When a gantry carriage overruns, a rubber buffer strikes the outside of its thin side plate. This part backs the plate from inside and passes the blow on to the saddle above.
- It fits between two side plates 494 mm apart, under a flat saddle, and is fixed to all three.
- The buffer is 70 mm in diameter, centred 109 mm below the saddle, in line with the part. It pushes with 5.4 kN, from either end.
- Drive screws are tapped through the saddle right above it, 90 mm either side of the middle. The tap and swarf must come out below.
- A screwdriver must pass straight through at the middle, 81 mm below the saddle.
- 60 a year.

The blow runs lengthways through the part, so a plain plate on edge does it: S235, 12 mm thick, laser-cut, 494 long to touch both side plates. The buffer's lower edge is 144 mm below the saddle, so I make the plate 150 deep and the buffer is backed over its full height.

A notch 220 wide and 50 deep in the top edge frees the tapped holes. It leaves 137 mm at each end to weld to the saddle, close to where the blow comes in. A 20 mm hole lets the screwdriver through.

The smallest section is under the notch, through that hole: (100 - 20) x 12 = 960 mm². 5,400 N straight along it is under 6 MPa. Bending counts for more, as the blow comes in 109 mm below the saddle. If the near end alone leads it up, 5,400 x 109 = 589,000 N mm bends a section 137 long and 12 thick at the saddle. Its modulus is 12 x 137² / 6 = 37,500 mm³, so the stress is about 16 MPa, and S235 yields at 235. The thickness is there for welding and stiffness, not for strength.

CAD program (build123d, mm):

```python
"""Buffer rib. Backs both webs where the end buffers strike, and leads the blow into the saddle.
Drawn lying flat: y points up, and y = 0 is the saddle's underside."""

from collections import namedtuple
from build123d import *

Guide = namedtuple("Guide", "rail_w rail_h waist pitch screw sink height gap width length steel holes deep")
GUIDE_30 = Guide(28, 26, 20.5, 80, 8, 12, 45, 6, 60, 97.4, 70, 40, 10)
GUSSET_T = 12
LEDGE_TOP = 2595
SEAT_DEPTH = 1
SADDLE_Z = LEDGE_TOP + GUIDE_30.height - SEAT_DEPTH
WEB_X = 247
BUFFER_RIB_H = 150
DRIVE_PLATE = (220, 146, 20)
MODULE_Z = 2480
MODULE_SCREWS = [(0, -78), (0, 78)]

with BuildPart() as rib:
    with BuildSketch():
        Rectangle(2 * WEB_X, BUFFER_RIB_H, align=(Align.CENTER, Align.MAX))
        RectangleRounded(DRIVE_PLATE[0], 100, 20, mode=Mode.SUBTRACT)  # under the drive's screws
        with Locations((0, MODULE_Z + MODULE_SCREWS[1][1] - SADDLE_Z)):  # a driver's way to the input module
            Circle(10, mode=Mode.SUBTRACT)
    extrude(amount=GUSSET_T)

result = rib.part
```
